An electric actuator lifts a mower deck by pulling against the frame. Its threaded rod ends in a pivoting crosspiece, which is the part to design.

- The rod's M12 stud passes freely through the middle, square to the pivot axis, and slides a few millimetres.
- A die spring 32 mm in diameter presses on each side, round the stud.
- The pivot is carried by two cheeks, 6.35 mm thick, whose inner faces are 87 mm apart. Each has a 10.3 mm hole, 58.6 mm above the bracket's floor.
- Steel 10 × 28 mm dowels make the pivots; they are driven in from outside once the crosspiece stands between the cheeks.
- Pull along the rod: 3,000 N at most. The swing is only a few degrees.
- Outdoors. Yearly need: 600.

A length of flat bar already has the two parallel faces that the springs need. I saw 15.875 × 38.1 mm S235 bar to 86 mm, which leaves 0.5 mm at each cheek. The 38.1 mm height supports the whole 32 mm spring.

A 12.5 mm cross hole lets the stud slide. The bar is weakest there: 1,500 N at 46.7 mm is 70 N m, on a modulus of 1,075 mm³, or 65 MPa.

Each end has a hole reamed to 9.97 mm, so the dowel is a press fit. It goes in 21 mm and leaves 7 mm outside to cross the gap and the cheek. The hole is 24 mm deep, so the dowel never bottoms, and solid metal remains between it and the cross hole.

The bar is powder coated with the holes masked.

The model, in build123d:

```python
"""Trunnion."""

import math
from build123d import *

TRUNNION_T = 15.875
TRUNNION_H = 38.1
TRUNNION_HALF = 43
TRUNNION_BORE = 12.5
DOWEL_D = 10
DOWEL_DEPTH = 24
DOWEL_GRIP = 0.03


def outline(*corners):
    """A face through corners (x, y), or (x, y, radius) where it is rounded."""
    points = [Vector(*c[:2]) for c in corners]
    if sum(a.cross(b).Z for a, b in zip(points, points[1:] + points[:1])) < 0:
        return outline(*corners[::-1])
    ends, edges = [], []
    for k, (at, corner) in enumerate(zip(points, corners)):
        back, on = (points[k - 1] - at).normalized(), (points[(k + 1) % len(points)] - at).normalized()
        r, half = (corner[2] if len(corner) > 2 else 0), math.radians(back.get_angle(on)) / 2
        reach = r / math.tan(half)
        ends.append((at + back * reach, at + (back + on).normalized() * (r / math.sin(half) - r) if r else None, at + on * reach))
    for (a, middle, b), following in zip(ends, ends[1:] + ends[:1]):
        if middle is not None:
            edges.append(Edge.make_three_point_arc(a, middle, b))
        if (following[0] - b).length > 1e-6:
            edges.append(Edge.make_line(b, following[0]))
    return Face(Wire(edges))


def section(profile):
    """The half section (radius, z) of a round piece, ready to revolve."""
    return Plane.XZ * outline(*profile)


def bore(d, at, way, depth):
    """Takes a round hole out of the part in hand, from at along way."""
    add(Solid.make_cylinder(d / 2, depth, Plane(origin=at, z_dir=way)), mode=Mode.SUBTRACT)


X = Vector(1, 0, 0)
Y = Vector(0, 1, 0)

with BuildPart() as trunnion:
    Box(2 * TRUNNION_HALF, TRUNNION_T, TRUNNION_H)
    bore(TRUNNION_BORE, (0, -TRUNNION_T, 0), Y, 2 * TRUNNION_T)
    for s in (1, -1):
        r = (DOWEL_D - DOWEL_GRIP) / 2
        drilled = section([(0, 0), (r, 0), (r, DOWEL_DEPTH), (0, DOWEL_DEPTH + 0.3 * DOWEL_D)])
        add(Solid.revolve(drilled, 360, Axis.Z).moved(Plane(origin=(s * TRUNNION_HALF, 0, 0), z_dir=-s * X).location), mode=Mode.SUBTRACT)

result = trunnion.part
```
